Two upright ends carry a floor-standing power resistor of 33 kg. Design one that serves at either end; 2,000 are needed a year.

Heights h are from the floor, depths d from the middle, and "out" is measured from the inner face.

- Floor: M8 bolts at d ±190, 15 out.
- Roof posts: M8 at d ±180, 15 out, standing on a 1 mm outlet screen that lies on the ends at h 400. Lifting pulls 82 N on each.
- Side panels: seat on the planes d ±240; M6 screws at h 55, 220 and 385, 15 out, driven from outside, with no loose nut to hold.
- Tie rods: M12 at h 290, d ±170.
- Floor sheets: M6 screws at h 50, d -191, -161, -105, 105 and 215.
- Terminal rail: M6 screws at h 80 and 110, adjustable from d -126 to -120.
- Earth stud: M10 at h 139, d -201, at one end only.
- Indoor air with spray; metal up to 250 °C.

Every neighbour meets either a flat wall or a face square to it, so one folded sheet does the job. I use 2 mm galvanised steel, punched and then bent four times, with a web 480 x 400 mm and 25 mm flanges turned outward. They form the foot, the post seat and both panel seats. Zinc lasts only to about 200 °C, though, so on metal at 250 °C this coating will flake and the spray will rust the steel. Before the plate is made, the sheet must change to 2 mm steel with an aluminium-zinc coating (DX51D+AZ150), which stands about 300 °C.

A lifted post pulls 82 N at 13 mm from the web's outer face. If only 30 mm of flange carried it, the stress would be 82 x 13/(30 x 2²/6) = 53 MPa.

Two millimetres hold only two turns of M6, so collars 2 mm deep are pulled inward at the panel screws and tapped through, which doubles the thread. The foot has slots 9 x 12 mm, and the rail screws get slots 13 mm long for their adjustment.

All holes are mirrored about the middle, so the same plate fits left or right. A few small flange holes and spare web holes complete it.

CAD program (CadQuery, mm):

```python
"""End plate."""

import math

import cadquery as cq

CLEAR = {3: 3.4, 6: 6.6, 8: 9, 10: 11, 12: 13}
THICK = 2
CLIP = 5
BODY_W, BODY_D, BODY_H = 530, 480, 400
FLANGE = 25
INSIDE_X = BODY_W / 2 - FLANGE
FIX_X = 255  # line of the foot slots, panel screws and roof posts
FOOT_SLOT, FOOT_D = (12, 9), 190  # for M8 floor bolts
PANEL_SCREW_H = (55, 220, 385)
COLLAR_DIA, COLLAR_H = 8, 2  # pulled from the flange, which alone takes only two turns of M6
FLANGE_HOLE, FLANGE_HOLE_H = 3.3, (14, 28, 34)
FLOOR_SCREW_H = 50
FLOOR_HOLE_D = (105, 161, 191, 215)
RAIL_SLOT, RAIL_SLOT_D, RAIL_SCREW_H = 13, 123, (80, 110)
EARTH_H, EARTH_D = 139, 201
SPARE_HOLES = [(8, 19, FOOT_D), (6, 86, 192), (8, EARTH_H, 221), (6, 164, 221)]  # screw, h, d
POST_D = 180
ROD_H = 290
ROD_D = 170
BOTH = (-1, 1)


def flange(length, leg, t, clip):
    """A bend and its straight leg, rising from a sheet's edge on the x axis."""
    c = math.sqrt(0.5)
    top = 2 * t + leg
    return (
        cq.Workplane("YZ", origin=(-length / 2, 0, 0))
        .moveTo(0, 0)
        .threePointArc((2 * t * c, 2 * t * (1 - c)), (2 * t, 2 * t))
        .lineTo(2 * t, top)
        .lineTo(t, top)
        .lineTo(t, 2 * t)
        .threePointArc((t * c, 2 * t - t * c), (0, t))
        .close()
        .extrude(length)
        .edges("|Y")
        .chamfer(clip)
    )


def tray(length, width, t, ends, sides):
    """A sheet with four flanges and open corners, by its outside sizes."""
    flat_l, flat_w = length - 4 * t, width - 4 * t
    folded = cq.Workplane("XY").box(flat_l, flat_w, t, centered=(True, True, False))
    end = flange(flat_w, ends - 2 * t, t, CLIP).translate((0, flat_l / 2, 0))
    side = flange(flat_l, sides - 2 * t, t, CLIP).translate((0, flat_w / 2, 0))
    for bent, angle in [(end, 90), (end, 270), (side, 180), (side, 0)]:
        folded = folded.union(bent.rotate((0, 0, 0), (0, 0, 1), angle))
    return folded


def end_plate_holes():
    """Screw size, h and d of each round hole in the web; both halves are alike."""
    half = [(12, ROD_H, ROD_D), (10, EARTH_H, EARTH_D), *SPARE_HOLES, *[(6, FLOOR_SCREW_H, d) for d in FLOOR_HOLE_D]]
    return [(size, h, s * d) for size, h, d in half for s in BOTH]


fix = FIX_X - INSIDE_X
plate = tray(BODY_D, BODY_H, THICK, FLANGE, FLANGE).translate((0, BODY_H / 2, 0))

for size, h, d in end_plate_holes():
    plate = plate.cut(cq.Workplane("XY").center(d, h).circle(CLEAR[size] / 2).extrude(THICK))
plate = plate.cut(
    cq.Workplane("XY")
    .pushPoints([(s * RAIL_SLOT_D, h) for s in BOTH for h in RAIL_SCREW_H])
    .slot2D(RAIL_SLOT, CLEAR[6])
    .extrude(THICK)
)

for s in BOTH:
    plate = plate.union(
        cq.Workplane("YZ", origin=(s * (BODY_D / 2 - THICK - COLLAR_H / 2), 0, 0))
        .pushPoints([(h, fix) for h in PANEL_SCREW_H])
        .circle(COLLAR_DIA / 2)
        .extrude(COLLAR_H / 2, both=True)
    )

# side flanges, tapped M6 through the collars
for dia, heights in [(6, PANEL_SCREW_H), (FLANGE_HOLE, FLANGE_HOLE_H)]:
    plate = plate.cut(
        cq.Workplane("YZ")
        .pushPoints([(h, fix) for h in heights])
        .circle(dia / 2)
        .extrude(BODY_D / 2, both=True)
    )

# foot
plate = plate.cut(
    cq.Workplane("XZ")
    .pushPoints([(-FOOT_D, fix), (FOOT_D, fix)])
    .slot2D(*FOOT_SLOT, 90)
    .extrude(-THICK)
)

# top flange, for the posts
plate = plate.cut(
    cq.Workplane("XZ", origin=(0, BODY_H - THICK, 0))
    .pushPoints([(-POST_D, fix), (POST_D, fix)])
    .circle(CLEAR[8] / 2)
    .extrude(-THICK)
)

result = plate
```
